Two bought barrow wheels need a fixed axle. Measure from the barrow's centreline.

The axle lies in a frame tube 500 mm long with a bore of about 21.5 mm. It is to be pulled tight against the top of that bore through two 9 mm holes in the tube's upper wall, at ±80 mm. The wheels have hubs of 20.2 mm bore and 75 mm length, centred at ±288 mm, with their own bearings. Outside each hub goes a 3 mm washer with a 21 mm bore, its inner face at ±326 mm; the axle has to keep it there. Tyre outer faces are at ±338 mm, and the axle should not stick out past them.

Each wheel pushes up with 1,060 N. Wheels get changed in the yard with hand tools. Outdoor use; 2,000 a year.

The hubs settle the diameter: 20 mm. Bright C45 bar comes to h9, so it fits the 20.2 mm bore without turning, even with 8 µm of zinc plating.

Length follows from the stack. The washers end at ±329 mm, so a 4 mm hole at ±331 takes a split pin, which comes out with pliers. Another 6 mm of bar brings the ends to ±337, just inside the tyres. They are chamfered by 1 mm to lead the wheels on.

Two M8 threads at ±80 mm, 14 mm deep, take bolts that pull the bar up against the tube. They are blind and enter from the top, the side that the wheels' push puts in compression.

The wheel acts 38 mm outside the tube: 40 Nm, or 51 MPa. A sideways kerb strike is harsher, as it acts at the tyre's 200 mm radius; drawn C45 of this size yields from about 410 MPa, or 320 Nm. Where the strike adds to the load's 40 Nm, I estimate local yielding from roughly 1.4 kN on one wheel, and the hubs allow no thicker bar.

The part in FreeCAD (millimetres):

```python
"""Axle, along z with the barrow's centreline at z = 0; its top faces +x. The tapped holes are blind, and enter from the side that the load puts in compression."""

import FreeCAD as App
import Part
from FreeCAD import Vector

AXLE_TUBE_L = 500
AXLE_D, AXLE_TIP, AXLE_CHAMFER, AXLE_BOLT_X, TAP_DEPTH, TAP_DRILL, TAP_DRILL_DEPTH = 20, 6, 1, 80, 14, 6.8, 16
SIDE_PLAY, THRUST_T, PIN_D = 1, 3, 4
HUB_L = 75
M8 = 8
WHEEL_X = (AXLE_TUBE_L + SIDE_PLAY + HUB_L) / 2
THRUST_X = WHEEL_X + (HUB_L + SIDE_PLAY) / 2
PIN_X = THRUST_X + THRUST_T + PIN_D / 2
AXLE_L = 2 * (PIN_X + AXLE_TIP)

axle = Part.makeCylinder(AXLE_D / 2, AXLE_L, Vector(0, 0, -AXLE_L / 2))
rims = [e for e in axle.Edges if isinstance(e.Curve, Part.Circle)]
axle = axle.makeChamfer(AXLE_CHAMFER, rims)

X = Vector(1, 0, 0)
for z in (-AXLE_BOLT_X, AXLE_BOLT_X):
    axle = axle.cut(Part.makeCylinder(M8 / 2, AXLE_D, Vector(AXLE_D / 2 - TAP_DEPTH, 0, z), X))
    axle = axle.cut(Part.makeCylinder(TAP_DRILL / 2, AXLE_D, Vector(AXLE_D / 2 - TAP_DRILL_DEPTH, 0, z), X))
for z in (-PIN_X, PIN_X):
    axle = axle.cut(Part.makeCylinder(PIN_D / 2, 2 * AXLE_D, Vector(-AXLE_D, 0, z), X))

result = axle
Part.show(result)
```
